We need a stiffener under the floor plate of a pallet truck, where the lift cylinder stands. The cylinder pushes down at mid-span with 16 kN at rated load and 23.6 kN at the relief valve. Two masts carry the plate, with their webs 180 mm to each side of the cylinder's axis.

The plate is S235, 12 mm thick, with its underside 88 mm above the floor. Holes leave 41 mm of its width across the middle. Slots in the plate begin 189 mm to each side. Two screw heads hang below it, one ahead of and one behind the cylinder's axis, and leave 34 mm between them. Nothing may hang lower than 42 mm above the floor. The truck works indoors. 200 a year.

The plate alone would bend, so it gets a rib on edge that runs from mast to mast: 15 mm S235, laser-cut and welded under it. At 15 mm it passes between the screw heads with 9.5 to spare on each side.

The rib is 44 mm deep and ends 44 above the floor. At the relief valve the moment is 23.6 kN × 360 mm / 4 = 2.1 kN·m. Rib and the 41 mm of plate together have about 9,800 mm³ at the lower edge, which gives 217 MPa, under the 235 yield. At rated load it is about 145 MPa.

The rib is 372 mm long, so it reaches under both webs and stops 3 short of the slots. The moment falls toward the masts, so the lower edge rises there and leaves ends 20 deep. Its long edges are brushed to R0.4 for paint and hands.

The model, in FreeCAD:

```python
"""Cross bar. Under the cylinder, from mast to mast. Drawn with x across the truck from the cylinder's axis and y up from the floor; its thickness lies along z."""

import math
import FreeCAD as App
import Part
from FreeCAD import Vector

EDGE_R = 0.4
SKIRT_BOTTOM = 42
BASE_TOP, BASE_T = 100, 12
BASE_Z = BASE_TOP - BASE_T
MAST_Y = 188
CROSS_BAR_T = 15


def outline(corners):
    """A face through corners (x, y) or (x, y, radius)."""
    points, ends = [Vector(c[0], c[1], 0) for c in corners], []
    for k, (point, corner) in enumerate(zip(points, corners)):
        come = (point - points[k - 1]).normalize()
        go = (points[(k + 1) % len(points)] - point).normalize()
        radius = corner[2] if len(corner) > 2 else 0
        half_angle = come.getAngle(go) / 2
        setback = radius * math.tan(half_angle)
        middle = point + (go - come).normalize() * (radius / math.cos(half_angle) - radius)
        ends.append((point - come * setback, middle, point + go * setback))
    return joined(ends)


def joined(arcs):
    """A face from arcs (start, middle, end) and the straights between them."""
    edges = []
    for (start, middle, end), following in zip(arcs, arcs[1:] + arcs[:1]):
        if (end - start).Length > 1e-6:
            edges.append(Part.Arc(start, middle, end).toShape())
        if (following[0] - end).Length > 1e-6:
            edges.append(Part.LineSegment(end, following[0]).toShape())
    return Part.Face(Part.Wire(edges))


def mirrored(half):
    """A whole outline from its right half."""
    return half + [(-c[0], *c[1:]) for c in reversed(half)]


def round_edges(part, radius):
    """Rounds the cut edges of the sheet on both its faces."""
    rims = [e for e in part.Edges if abs(e.CenterOfMass.z) > CROSS_BAR_T / 2 - 0.001]
    return part.makeFillet(radius, rims)


profile = outline(mirrored([(MAST_Y - 50, SKIRT_BOTTOM + 2, 20), (MAST_Y - 2, BASE_Z - 20, 5), (MAST_Y - 2, BASE_Z)]))
profile.translate(Vector(0, 0, -CROSS_BAR_T / 2))
part = profile.extrude(Vector(0, 0, CROSS_BAR_T))

result = round_edges(part, EDGE_R)
Part.show(result)
```
